Design the piece that lines the rear half of a stepper stator, holds its coils and brings the connections out. Origin: the axis at the stator's rear face, z rearward, y toward the leads.

- Stator: bore 18.09 mm, which the 18 mm rotor enters from this end; eight necks 3.4 mm wide, 10 to 15.4 mm out, the first 22.5° from y; slot backs rounded to 8 mm. A front lining comes to within 3.7 mm.
- Coils: 3.9 mm long, 0.8 mm high.
- Four barbed pins, 0.6 x 4 mm, at (±9.79, 11.21) and (±11.21, 9.79), tips at z 2.8.
- A circuit board rests at z 1.9.
- Two tie screws pass through the slots at (±13.5, 0), in 3.4 mm sleeves that widen to 5.3 mm at z 1.7.
- Four 0.9 mm leads leave along y at 1 mm pitch, under a clip whose legs stand 5.12 mm apart from y 16.5 to 18.4. The clip must not pull out.
- Metal cap: wall at radius 16.3 or more, with a notch 6.9 mm wide for the leads.

Winding about 90 °C; lead pull 10 N. Tools open straight. 50,000 a year.

One PA6 moulding can line the slots, guide the wire, hold the pins and carry the leads, which saves separate terminal parts.

The plate is 0.6 mm thick. Liners of 0.66 mm run 3.3 mm into the slots, 0.4 mm short of the front lining. Flanges at both ends of each coil rise to 1.9 mm, so they contain the 0.8 mm winding and carry the board.

The pins sit in two bosses at the backs of slots, in holes 1.8 mm deep. That puts their tips at 2.8 mm.

The leads lie in a trough 4 mm wide inside and 5.2 mm outside, so the clip's legs grip it by 0.08 mm. Low ridges keep the leads side by side. At the end, an ear 0.5 mm wide on each side stops the clip from sliding out with them. Trough, ridges and bosses all release along the axis, so no slide is needed.

CAD program (CadQuery, mm):

```python
"""Rear insulator. With the trough for the leads, and two bosses for the terminal pins."""

from math import atan2, cos, degrees, hypot, radians, sin, tan
import cadquery as cq

OVERRUN = 20  # how far a cut runs out past the plastic
SHEET = 0.5
STACK_SHEETS = 14
STACK_LENGTH = STACK_SHEETS * SHEET
POLES = 8
POLE_ANGLES = [112.5 + k * 360 / POLES for k in range(POLES)]  # screws and leads pass between poles
SLOT_ANGLES = [k * 360 / POLES for k in range(POLES)]
NECK, SHOE_BACK, YOKE_FLAT = 3.4, 10, 15.4
SLOT_CORNER_R, YOKE_CORNER_R = 0.5, 8
ROTOR_D, AIR_GAP = 18, 0.045
BORE_D = ROTOR_D + 2 * AIR_GAP
POLE_TEETH = 6
POLE_TOOTH_PITCH = 7.1
TOOTH = 0.45
WALL, LINER_PLAY, LINER_WALL, LINER_LENGTH, LINER_DRAFT = 0.6, 0.1, 0.66, 3.3, 0.5
LINER = LINER_PLAY + LINER_WALL
PLATE_D, PLATE_BORE = 32.5, 18.8
GATE_FLAT = PLATE_D / 2 - 0.3  # keeps the gate's stub clear of the cap
FLANGE_TOP, INNER_FLANGE_HALF, OUTER_FLANGE_HALF, WINDING_R = 1.9, 3, 3.4, 0.5
TROUGH_INSIDE, TROUGH_END, TROUGH_EAR, TROUGH_EDGE_R, RIDGE_R = 4, 19, 0.5, 0.4, 0.2
TROUGH_WIDTH = TROUGH_INSIDE + 2 * WALL
RIDGE_START = 16.2
COIL_BUILD = 0.8
PHASES = {"A": (7, 5, 3, 1), "B": (6, 4, 2, 0)}  # the poles of each phase, wound one way and the other in turn
COIL_START, COIL_END = SHOE_BACK + LINER, YOKE_FLAT - LINER
COIL_INSIDE = (NECK + 2 * LINER, STACK_LENGTH + 2 * WALL)
PIN_D = 0.6
PIN_DEPTH = 1.8
PIN_R, PIN_PITCH, PIN_BOSS_D = 14.85, 2, 1.6
PIN_SLOTS = {"1": 45, "2": 135}  # starts and finishes of the phases
LEAD_PITCH = 1
LEADS = {"A1": "#00a890", "A2": "#262c38", "B1": "#d8323c", "B2": "#2a62d0"}  # green, black, red, blue


def polar(r, angle):
    return r * cos(radians(angle)), r * sin(radians(angle))


def turned(x, y, angle):
    return polar(hypot(x, y), degrees(atan2(y, x)) + angle)


def slope(angle):
    return tan(radians(angle))


def about_z(part, angle):
    return part.rotate((0, 0, 0), (0, 0, 1), angle)


def rounded(corners):
    """A wire from corners (x, y) or (x, y, radius)."""
    outline = cq.Wire.makePolygon([cq.Vector(c[0], c[1], 0) for c in corners], close=True)
    face = cq.Face.makeFromWires(outline)
    for x, y, radius in (c for c in corners if len(c) == 3):
        corner = min(face.Vertices(), key=lambda v: hypot(v.X - x, v.Y - y))
        face = face.fillet2D(radius, [corner])
    return face.outerWire()


def prism(corners, height):
    return cq.Workplane(obj=rounded(corners)).toPending().extrude(height)


def slot_corners(inset=0):
    """The winding slot about +x, between two poles; inset moves its sides in."""
    half = 180 / POLES
    tip = (POLE_TEETH - 1) / 2 * POLE_TOOTH_PITCH + degrees(TOOTH / BORE_D)
    mouth = turned(*polar(BORE_D / 2, tip), -half)
    corner = [SLOT_CORNER_R - inset] if inset < SLOT_CORNER_R else []
    back, neck, flat = SHOE_BACK + inset, NECK / 2 + inset, YOKE_FLAT - inset
    side = [
        (PLATE_BORE / 2 - 2 * LINER, mouth[1]),
        (back / cos(radians(half)) + mouth[1] * slope(half), mouth[1]),
        (*turned(back, neck, -half), *corner),
        (*turned(flat, neck, -half), *corner),
    ]
    return side + [(flat / cos(radians(half)), 0, YOKE_CORNER_R - inset)] + [(x, -y, *r) for x, y, *r in side[::-1]]


def coil_block(build):
    width, height = COIL_INSIDE
    return (
        cq.Workplane("YZ", origin=(COIL_START, 0, -STACK_LENGTH / 2))
        .rect(width + 2 * build, height + 2 * build)
        .extrude(COIL_END - COIL_START)
        .edges("|X")
        .fillet(WINDING_R + build)
    )


def make_coil():
    """The room that the turns fill, on a pole along +x."""
    return coil_block(COIL_BUILD).cut(coil_block(0))


def make_liner():
    """The liner of the slot about +x, drafted towards its free end."""
    section = rounded(slot_corners(LINER_PLAY)[1:-1] + slot_corners(LINER)[-2:0:-1])
    end = section.offset2D(-LINER_LENGTH * slope(LINER_DRAFT), "intersection")[0]
    end = end.moved(cq.Location(cq.Vector(0, 0, -LINER_LENGTH)))
    return cq.Workplane(obj=cq.Solid.makeLoft([section, end]))


def insulator():
    """An end plate with a liner in each slot, and two flanges on each pole to hold the winding."""
    half = cq.Workplane().circle(PLATE_D / 2).circle(PLATE_BORE / 2).extrude(WALL)
    window = prism(slot_corners(LINER), WALL)
    for angle in SLOT_ANGLES:
        half = half.cut(about_z(window, angle))
    # flat for the gate
    half = half.cut(cq.Workplane().center(0, -GATE_FLAT - OVERRUN / 2).rect(PLATE_D, OVERRUN).extrude(WALL))

    liner = make_liner()
    for angle in SLOT_ANGLES:
        half = half.union(about_z(liner, angle))

    for r, flange_half in (
        (COIL_START - LINER_WALL / 2, INNER_FLANGE_HALF),
        (COIL_END + LINER_WALL / 2, OUTER_FLANGE_HALF),
    ):
        half = half.union(
            cq.Workplane(origin=(0, 0, WALL))
            .polarArray(r, POLE_ANGLES[0], 360, POLES)
            .rect(LINER_WALL, 2 * flange_half)
            .extrude(FLANGE_TOP - WALL)
        )

    coil = make_coil()
    for angle in POLE_ANGLES:  # rounds the edges that the wire turns over
        half = half.cut(about_z(coil, angle))
    return half


PIN_PLACES = {
    phase + end: turned(PIN_R, side * PIN_PITCH / 2, slot)
    for phase, side in zip(PHASES, (1, -1))
    for end, slot in PIN_SLOTS.items()
}

side, ear = TROUGH_WIDTH / 2, TROUGH_WIDTH / 2 + TROUGH_EAR
edge = [
    (side, YOKE_FLAT - WALL / 2),
    (side, TROUGH_END - WALL),
    (ear, TROUGH_END - WALL),
    (ear, TROUGH_END, TROUGH_EDGE_R),
]

# trough, with two ears that keep the clip from being pulled out
trough = prism(edge + [(-x, *rest) for x, *rest in edge[::-1]], FLANGE_TOP)
trough = trough.cut(about_z(prism(slot_corners(LINER), FLANGE_TOP), 90))
half = insulator().union(trough)

# way for the leads
half = half.cut(
    cq.Workplane(origin=(0, (TROUGH_END + COIL_START) / 2, WALL))
    .rect(TROUGH_INSIDE, TROUGH_END - COIL_START)
    .extrude(FLANGE_TOP)
)

# ridges that keep the leads side by side
half = half.union(
    cq.Workplane("XZ", origin=(0, RIDGE_START, WALL))
    .rarray(LEAD_PITCH, 1, len(LEADS) - 1, 1)
    .circle(RIDGE_R)
    .extrude(RIDGE_START - TROUGH_END)
)

# bosses, at the back of two slots
boss = (
    cq.Workplane(origin=(PIN_R, 0, WALL))
    .slot2D(PIN_PITCH + PIN_BOSS_D, PIN_BOSS_D, 90)
    .extrude(-PIN_DEPTH - WALL)
)
for slot in PIN_SLOTS.values():
    half = half.union(about_z(boss, slot))

half = half.cut(
    cq.Workplane(origin=(0, 0, WALL))
    .pushPoints(list(PIN_PLACES.values()))
    .circle(PIN_D / 2)
    .extrude(-PIN_DEPTH)
)

result = half
```
